- Carries the rotor of a small flooded thruster in two plastic bushes.
- Datum: inner face of the rotor bell's end wall; z positive through that wall.
- Bell: bore 2.485 mm, 4 mm long, from z 0 to 4. The propeller and magnets sit on the bell, so no drive torque reaches this part.
- Bushes: bore 3.05 mm, at z -0.15 to -5.15 and -23.65 to -28.65, wetted by sea water.
- Collar: bore 3.03 mm, z -28.8 to -32.8, with an M2 set screw at its middle. It stops the rotor from being pulled out.
- A fairing's inner end face lies at z -34.4.
- Thrust up to 7.5 N; 4,000 rpm both ways.
- 100 pieces a year.

With no torque to carry, this part needs a smooth journal, a firm seat in the bell and a sure place for the collar. Stainless 316 is turned, then journal and neck are ground.

The journal is 3 mm, which leaves 0.05 mm in the bushes. The end steps down to a 2.5 mm neck, 4 mm long, pressed into the 2.485 mm bore from inside the bell until the shoulder meets the wall. The shoulder sets the depth, and the ground journal never passes through the tight seat. A grinding wheel can't leave a sharp corner at the neck's foot, and its radius would hold the 0.25 mm shoulder off the wall. So the neck has an undercut there, 0.5 mm wide and 0.1 mm deep, in which the wheel runs out. With the taper at the tip, that leaves 3 mm of the neck to grip the bore.

At the other end a groove 2 mm wide and 0.25 mm deep lies under the collar's set screw. It keeps the collar from coming off, but doesn't fix the end play: the screw's flat point is 1 mm across, and 1.5 mm at the journal's surface, so the collar can sit 0.25 mm either way. The play of 0.15 mm at each bush is set with a 0.3 mm feeler between collar and bush, with the bell held against the other bush, while the screw is tightened. A burr raised by the screw also stays below the journal's surface, so the shaft can still be drawn out. The part is 37.9 mm long and ends 0.5 mm short of the fairing.

The model, in CadQuery:

```python
"""Shaft. The brief's datum, where the shoulder meets the bell's wall, lies at z = 38.9 here; z points the same way.

The neck is pressed into the bell from inside, up to the shoulder (H7/s6 on the bore's 2.485 mm: neck 2.499 to 2.505 mm);
the groove takes the point of the collar's set screw.
"""

import cadquery as cq

BEARING_TOP = 38
SPIGOT_Z = 11
BUSH_FLANGE = (7.5, 0.75)
SHAFT_D, SHAFT_NECK, SHAFT_GROOVE, SHAFT_Z, END_PLAY = 3, 2.5, 2, 5, 0.15  # the play at each bush
UNDERCUT_W, UNDERCUT_DEPTH = 0.5, 0.1  # at the neck's foot, where the grinding wheel runs out
COLLAR_L = 4
COLLAR_Z = SPIGOT_Z - BUSH_FLANGE[1] - END_PLAY - COLLAR_L
BELL_DEPTH = 16
BELL_L = 20
BELL_Z = BEARING_TOP + BUSH_FLANGE[1] + END_PLAY - BELL_DEPTH


def turned(*points):
    """A profile of (radius, z), revolved about z."""
    return cq.Workplane("XZ").polyline(points).close().revolve(360, (0, 0, 0), (0, 1, 0))


SHAFT_SHOULDER, SHAFT_TOP = BELL_Z + BELL_DEPTH, BELL_Z + BELL_L
SHAFT_SEAT = [(SHAFT_NECK / 2 - 0.2, SHAFT_TOP), (SHAFT_NECK / 2, SHAFT_TOP - 0.5), (SHAFT_NECK / 2, SHAFT_SHOULDER + UNDERCUT_W),
              *[(SHAFT_NECK / 2 - UNDERCUT_DEPTH, SHAFT_SHOULDER + z) for z in (UNDERCUT_W, 0)]]
SHAFT_GROOVE_ZS = [COLLAR_Z + (COLLAR_L + way * SHAFT_GROOVE) / 2 for way in (-1, 1)]

r, neck, (low, high) = SHAFT_D / 2, SHAFT_NECK / 2, SHAFT_GROOVE_ZS
shaft = turned((0, SHAFT_Z), (r - 0.3, SHAFT_Z), (r, SHAFT_Z + 0.3), (r, low), (neck, low), (neck, high), (r, high), (r, SHAFT_SHOULDER), *SHAFT_SEAT[::-1], (0, SHAFT_TOP))

result = shaft
```
